Hire crews hang different small cameras at the nose of a quadcopter, and this piece holds them. Measure y forward from the body's centre, x sideways.

- Lies on a 2 mm deck plate that ends at y 113.
- The deck has two 3.4 mm holes at x ±15.25, y 98.
- Another plate covers it up to y 95, 30 mm above the deck.
- Camera gimbals use M3 holes at (±12.5, 122), (±12.5, 131), (±26, 137), (±12.5, 153) and (±11.5, 165).
- An adhesive antenna, 8 × 40 mm, needs a flat place centred at y 150, clear of metal plates.
- The camera weighs up to 3 N. A hard landing multiplies this by 15, to 45 N, at worst at y 165.
- Used outdoors; 200 needed a year.

Forty-five newtons at y 165 act 52 mm beyond the deck's edge, a moment of 2.3 N m. A shelf 72 mm wide and 6 mm thick has a section modulus of about 400 mm³, so it sees roughly 6 MPa. ABS bears that, and it keeps metal away from the antenna. But plain ABS grows brittle in sunlight, so the shelf must be printed in ASA, which is about as strong, withstands weather and is no metal either.

The shelf is printed lying flat, so the bending stress runs along the layers and not across them. At 200 a year this needs no tool.

It runs from y 86 to 178. The two deck bolts sit 15 mm behind the deck's edge and together pull about 156 N in a hard landing. Their heads lie in counterbores 2.5 mm deep. Five pairs of 3.4 mm holes take the gimbals. The corners have 8 mm radii and the top edge is rounded by 4 mm, since hands meet it.

The model, in CadQuery:

```python
"""Camera shelf."""

import cadquery as cq

CLEAR = {2.5: 2.9, 3: 3.4}
SHELF_W, SHELF_Y, SHELF_T, SHELF_R, SHELF_EDGE = 72, (86, 178), 6, 8, 4
SHELF_BOLT, SHELF_SINK_D, SHELF_SINK = (15.25, 98), 6.2, 2.5
GIMBAL_HOLES = [(12.5, 122), (12.5, 131), (26, 137), (12.5, 153), (11.5, 165)]


def sides(*points):
    """The points and their mirror images across the length of the body."""
    return [(side * x, y) for x, y in points for side in (-1, 1)]


shelf = (
    cq.Workplane("XY")
    .center(0, sum(SHELF_Y) / 2)
    .rect(SHELF_W, SHELF_Y[1] - SHELF_Y[0])
    .extrude(SHELF_T)
    .edges("|Z")
    .fillet(SHELF_R)
    .faces(">Z")
    .edges()
    .fillet(SHELF_EDGE)
    .faces(">Z")
    .workplane(origin=(0, 0, SHELF_T))
    .pushPoints(sides(SHELF_BOLT))
    .cboreHole(CLEAR[3], SHELF_SINK_D, SHELF_SINK)
    .pushPoints(sides(*GIMBAL_HOLES))
    .hole(CLEAR[3])
)

result = shelf
```
